Under each rear motor of a farm drone hangs a spray head of 215 g, clear of the motor's housing. This part carries it and hides its cable.

- Upper end: a round socket, 16 mm bore and 26 mm deep, pointing straight down. Three pointed 3.5 × 8 mm tapping screws enter it, evenly spaced, 16 mm below its top, one of them on the side that the head leans to. Their heads seat 11.5 mm from the axis.
- Spray head: the same bore, 20 mm deep, with one such screw at half depth, on the side that the head leans to. The bore's lower end sits 200 mm below the upper socket's top and 55 mm to the side, leaning 20°.
- A 3 mm lead runs from one to the other without sharp edges.
- Hard landings at 3 g; spray liquid and fertiliser.
- 40,000 a year.

Two round sockets and a lead inside ask for a tube. At 3 g the head weighs 0.215 × 29.4 = 6.3 N, some 65 mm off the upper axis. That is 0.4 N m, which hardly loads any 16 mm tube.

The screws set the wall instead. Tapping screws need metal to bite, so the wall is 1.5 mm, in 6061-T6, anodised against the spray. All four pilot holes are 2.8 mm and go through one wall only.

The screws' points end 11.5 − 8 = 3.5 mm from the axis, 3 mm inside the bore, where a bare lead would chafe on them. So the lead runs in a polyamide sleeve of 6 mm outside and 4 mm inside; the three upper points leave 7 mm for it, and the single lower one 10 mm. The sleeve is 205 mm long and the tube 209.8 mm along its axis, so all four points stay covered however the sleeve slides. The upper screws are driven first, then sleeve and lead go in from below, so that these three can't pierce them.

A single bend of 20° gives both the offset and the lean. It sits 50 mm below the tube's upper end, followed by 160 mm to the head. Its radius is 48 mm, three diameters, so the tube stays round and the lead slides through easily. The bend takes up only 8.5 mm of each leg, which leaves both ends straight well beyond their sockets.

The model, in build123d:

```python
"""Atomiser stalk. The upper socket's top, where the tube begins, is at z = -4, and the head leans toward +x."""

import math
from build123d import *

def polar(radius, angle):
    return radius * math.cos(math.radians(angle)), radius * math.sin(math.radians(angle))


CUT = Mode.SUBTRACT
PILOT = {2.9: 2.3, 3.5: 2.8, 4.2: 3.3}  # for thread-forming screws
STALK_D = 16
STALK_WALL = 1.5
STALK_BEND = 48
STALK_LEGS = (50, 160)
STALK_LEAN = 20
FOOT_T = 4
FOOT_SCREW_Z = -20


def lean(depth, angle):
    """How far a face at this angle moves over this depth."""
    return abs(depth) * math.tan(math.radians(angle))


def rod(d, z0, z1, at=(0, 0), draft=0, plane=Plane.XY):
    """A round boss or hole, d across at z0, narrowing by its draft toward z1."""
    foot = Plane(plane.from_local_coords((at[0], at[1], z0)), x_dir=plane.x_dir * 0.6 + plane.y_dir * 0.8, z_dir=plane.z_dir * math.copysign(1, z1 - z0))
    if draft:
        return Solid.make_cone(d / 2, d / 2 - lean(z1 - z0, draft), abs(z1 - z0), foot)
    return Solid.make_cylinder(d / 2, abs(z1 - z0), foot)


def radial(angle):
    """The upright plane that looks outward at this angle."""
    return Plane((0, 0, 0), x_dir=(*polar(1, angle + 90), 0), z_dir=(*polar(1, angle), 0))


def bent_tube(points, d, wall, radius):
    with BuildPart() as tube:
        with BuildLine() as path:
            FilletPolyline(*points, radius=radius)
        with BuildSketch(Plane(points[0], z_dir=points[1] - points[0])):
            Circle(d / 2)
            Circle(d / 2 - wall, mode=CUT)
        sweep(path=path.wire())
    return tube.part


def stalk_path():
    knee = Vector(0, 0, -FOOT_T - STALK_LEGS[0])
    drop, reach = polar(STALK_LEGS[1], STALK_LEAN)
    return [Vector(0, 0, -FOOT_T), knee, knee + Vector(reach, 0, -drop)]


def stalk_tip():
    return Pos(stalk_path()[-1]) * Rot(0, -STALK_LEAN, 0)


with BuildPart() as part:
    add(bent_tube(stalk_path(), STALK_D, STALK_WALL, STALK_BEND))
    # The screws' points reach into the bore; a polyamide sleeve, 6 x 4 x 205, guards the lead
    add([rod(PILOT[3.5], 4, STALK_D, (0, FOOT_SCREW_Z), plane=radial(a)) for a in (0, 120, 240)], mode=CUT)
    add(rod(PILOT[3.5], 4, STALK_D, (0, 10), plane=Plane(stalk_tip() * Plane.YZ.location)), mode=CUT)

result = part.part
```
